- Watertight body of a pool cleaner's battery.
- Section datum: midway between the two back rows of cells.
- Contents: three rows of four cells, 18.4 diameter, at (26, 0), (0, 13) and (0, -13). Their holders reach 11.8 from each row's centre. The pack is 261.5 long.
- A cap at each end: its spigot follows the three rows at 11.9 from their centres, enters 5.6 and carries a 2 mm O-ring on a groove floor at 10.45.
- Cap screws, 2.9 thread-forming, 10.5 into the tube, at (33, ±13.6) and (-10.8, ±23.8).
- Foam pads and straps take about 4 between pack and spigot altogether.
- Room: 31 either side of the datum in y.
- Two mounts hold the tube, each by a ring 12 wide, centred 6.2 from the tube's end. The rings close round the ribs and screw ports with about 0.1 to spare.
- 39 kPa outside.
- 10,000 a year.

The section is the same all along, so the tube is extruded in ABS and sawn to 277 mm: 261.5 for the pack, two spigots of 5.6, and 4.3 for pads and straps.

The bore is a rounded triangle, 12 mm from each row's centre. It lets the holders slide in with 0.2 mm a side and squeezes the O-ring by 0.45 mm. The triangle wastes little air round twelve cells.

The wall is 2.2 mm. The longest flat spans 29 mm, but the round corners are no thicker and turn with it, so the section bends as one closed ring. At 39 kPa the moment is highest at the corner round (26, 0): 0.039 × (29.9² − 25.5²) / 2 = 4.8 N·mm on each mm of length, where 29.9 is that corner's distance from the ring's elastic centre and 25.5 the root mean square all round. The stress there is 6 × 4.8 / 2.2² = 6 MPa, and ABS yields at about 40. Small ribs run along the outside.

Four round ports of 6.6 mm, each with a 2.3 mm hole, are part of the profile, so the cap screws need no drilling. They lie outside the sealed bore, and a leak past a screw goes nowhere.

The outside as drawn is too tight for the mounts. Their rings leave about 0.1 mm a side, so 0.2 mm across the ports, while an ABS extrusion 54 mm wide is commonly held to about ±0.3 mm. A tube at the top of that won't enter. The ports must come down to 6 mm and the ribs by 0.2 mm, which leaves nearly 0.4 mm a side and still 1.85 mm of wall round each screw hole.

Sawing leaves a sharp edge that would cut the O-ring, so each end gets a 0.6 mm chamfer at 45 degrees.

The model, in CadQuery:

```python
"""Battery tube."""

from math import cos, radians, sin
import cadquery as cq

PILOT = {2.9: 2.3, 3.5: 2.8, 4.2: 3.3}  # cored holes for thread-forming screws
BATTERY_L = 277
CELLS = [(26, 0), (0, 13), (0, -13)]
LOBE_R = 12
PORTS = [(33, -13.6), (33, 13.6), (-10.8, 23.8), (-10.8, -23.8)]  # screw ports of the extrusion
TUBE_LEAD = 0.6


def polar(radius, angle, centre=(0, 0)):
    return (centre[0] + radius * cos(radians(angle)), centre[1] + radius * sin(radians(angle)))


def lobes(radius):
    return cq.Workplane("XY").polyline(CELLS).close().offset2D(radius, "arc")


ribs = [polar(LOBE_R + 2.3, a, CELLS[0]) for a in (-32, -16, 0, 16, 32)]
ribs += [polar(LOBE_R + 2.3, s * a, c) for s, c in ((1, CELLS[1]), (-1, CELLS[2])) for a in (68, 84, 100)]
ribs += [(-LOBE_R - 2.1, y) for y in range(-12, 13, 4)]

tube = (
    lobes(LOBE_R + 2.2).extrude(BATTERY_L)
    .pushPoints(PORTS).circle(3.3).extrude(BATTERY_L)
    .pushPoints(ribs).circle(1).extrude(BATTERY_L)
    .cut(lobes(LOBE_R).extrude(BATTERY_L))
    .cut(cq.Workplane("XY").pushPoints(PORTS).circle(PILOT[2.9] / 2).extrude(BATTERY_L))
)

lead = lobes(LOBE_R + TUBE_LEAD).extrude(2 * TUBE_LEAD, taper=45)
tube = tube.cut(lead).cut(lead.mirror("XY", (0, 0, BATTERY_L / 2)))

result = tube
```
